- Lower bearing of a clock's hour tube. It also keeps two bird staffs from lifting out of their sockets.
- Datum: the hour tube's axis; heights from the plate below.
- Supports: two 4 mm posts at (-1.5, ±12), tops at 4.5, tapped M2.
- Hour tube: 3.0 mm in diameter, one turn in 12 hours. Tube and dial, under 20 g, rest on this part through a washer of 7 mm, whose underside is at 5.5.
- Staffs: 1.0 mm in diameter, one inside the tube, one at (12, -10.5). Each has a fork with a 3.2 mm hub, top at 3.3, and stands 2 mm deep in its socket. This part must not rub on the staffs. A bird pulls off the top of its staff with about 2 N, and this part holds the staff back.
- A pinion at (-10, 0), 5.3 mm across, runs through this level.
- Dry rooms. 1,500 a year.

The supports fix the underside at 4.5 mm and the washer fixes the top at 5.5 mm, so a flat 1 mm sheet fits without any bend. Tube and dial load it with under 0.2 N. Pulling off a bird lifts the fork hub against it with about 2 N. On the 16 mm arm to the outer staff that is 32 N mm, or 42 MPa, which brass sheet bears easily. Brass against the slow brass tube is enough at two turns a day.

The outline joins what has to be held. A strip 5 mm wide links the two screws, a disc of 9 mm surrounds the tube and backs the washer, and an arm of 4.6 mm reaches the second staff. The pinion stays 2.9 mm away.

The tube's hole is 3.1 mm. The outer staff's is 1.6 mm, which leaves 0.3 mm all round, so it never rubs. Both holes are smaller than the 3.2 mm fork hubs. A staff can therefore rise by only 1.2 mm and stays in its 2 mm socket.

The blank is laser-cut. Bearing and screw holes are then reamed in one jig, the latter to 2.1 mm, so the M2 screws place the bearing closely.

The part in FreeCAD (millimetres):

```python
"""Bridge. Carries the hour tube, and keeps both bird staffs down. z = 0 is its underside, 4.5 above the plate below."""

import FreeCAD as App
import Part
from FreeCAD import Vector
from math import atan2, degrees

staff_d = 1
pecking_at = Vector(12, -10.5, 0)
plate_t = 1
bridge_screws = [Vector(-1.5, -12, 0), Vector(-1.5, 12, 0)]
bridge_hole = 2.1
tube_bearing_d = 3.1


def bearing(a, b):
    return degrees(atan2(b.y - a.y, b.x - a.x))


def limb(a, b, width):
    """A strip with round ends about a and b."""
    along = (b - a).normalize() * (width / 2)
    side = Vector(-along.y, along.x, 0)
    strip = Part.Wire([
        Part.Arc(b - side, b + along, b + side).toShape(),
        Part.LineSegment(b + side, a + side).toShape(),
        Part.Arc(a + side, a - along, a - side).toShape(),
        Part.LineSegment(a - side, b - side).toShape(),
    ])
    return Part.Face(strip).extrude(Vector(0, 0, plate_t))


# the hub's seam lies inside the pecking limb
hub = Part.makeCylinder(4.5, plate_t)
hub.rotate(Vector(0, 0, 0), Vector(0, 0, 1), bearing(Vector(0, 0, 0), pecking_at))

bridge = limb(*bridge_screws, 5).multiFuse([limb(Vector(0, 0, 0), pecking_at, 4.6), hub])
bridge = bridge.removeSplitter()

holes = [Part.makeCylinder(bridge_hole / 2, plate_t + 2, p - Vector(0, 0, 1)) for p in bridge_screws]
holes.append(Part.makeCylinder(tube_bearing_d / 2, plate_t + 2, Vector(0, 0, -1)))
holes.append(Part.makeCylinder((staff_d + 0.6) / 2, plate_t + 2, pecking_at - Vector(0, 0, 1)))
bridge = bridge.cut(Part.makeCompound(holes))

result = bridge
Part.show(result)
```
